Forty a year are needed of a stiffener for the outside of a robot's 4 mm aluminium hull wall, where three stub-axle housings and two free-wheel spindles bolt on and one wheel can twist its housing with 190 N·m. From the middle axle, with x forward and z up, the housings are at x = 0 and ±362 mm, each with a 54 mm body, a 90 mm flange and four M6 screws on a 53 mm square; the spindles are at x = ±181, z = 7, each with a 12.2 mm spigot, a 56 mm flange and four M6 screws on a 30 mm square. The wall is flat from z = −65 upward, 15 mm nuts stand on it at x = −120 and 270, z = 54.5, a post covers it above z = 71 behind x = −378, and the wall ends at x = −460 and 452; the place is wet and muddy.

A wheel's moment reaches the wall as push and pull on four screws: 190 / (2 × 0.053) = 1.8 kN each. A 4 mm wall would flex under that, so a 6 mm plate makes 10 mm under every flange, and one long plate ties all five mountings together.

It is 5052 aluminium, like the hull, so it can be welded on. It starts at z = −64, just above the fold. It rises to z = 70 at each axle, 1 mm below the post, and drops to z = 37 between them, which clears the two nuts and still backs the spindle flanges. No weld bead fits into the 1 mm under the post, and one there would hold the post off the wall, so the plate's edge stays unwelded within 8 mm of the post and is closed with sealant.

The bores are 55.5 and 13.5 mm and the screw holes 7.5 mm, all with room to spare, so the hull's own holes locate the housings and a small welding error does no harm. The profile is laser-cut. At 874 mm it is long, so both faces are chamfered by router before welding.

The part in CadQuery (millimetres):

```python
"""Axle plate. Spreads the stub axles' moments over the hull's side.

Here z = 0 lies 165 below the axles, and y = 0 is the middle of the plate's thickness.
"""

import cadquery as cq

SIDES = (-1, 1)
PITCH = 12.7
AXLE_PITCH = 28.5 * PITCH
AXLE_Z = 165
AXLES = {"rear": -AXLE_PITCH, "middle": 0, "front": AXLE_PITCH}
HOUSING_BOLTS = [(a * 26.5, b * 26.5) for a in SIDES for b in SIDES]
IDLERS = {"rear": -AXLE_PITCH / 2, "front": AXLE_PITCH / 2}
IDLER_Z = 172
SPINDLE_BOLTS = [(a * 15, b * 15) for a in SIDES for b in SIDES]

SPINDLE_SEATS = [(x + a, IDLER_Z + b) for x in IDLERS.values() for a, b in SPINDLE_BOLTS]

top = [corner for x in AXLES.values() for corner in ((x - 75, 202), (x - 60, 235), (x + 60, 235), (x + 75, 202))]
plate = (
    cq.Workplane("XZ")
    .polyline([(top[0][0], 101), *top, (top[-1][0], 101)])
    .close()
    .extrude(3, both=True)
    .edges("|Y and (not >Z)")
    .fillet(8)
    .edges("|Y and >Z")
    .fillet(15)
    .faces("<Y")
    .workplane(origin=(0, 0, 0))
    .pushPoints([(x, AXLE_Z) for x in AXLES.values()])
    .hole(55.5)
    .pushPoints([(x + a, AXLE_Z + b) for x in AXLES.values() for a, b in HOUSING_BOLTS] + SPINDLE_SEATS)
    .hole(7.5)
    .pushPoints([(x, IDLER_Z) for x in IDLERS.values()])
    .hole(13.5)
)

result = plate
```
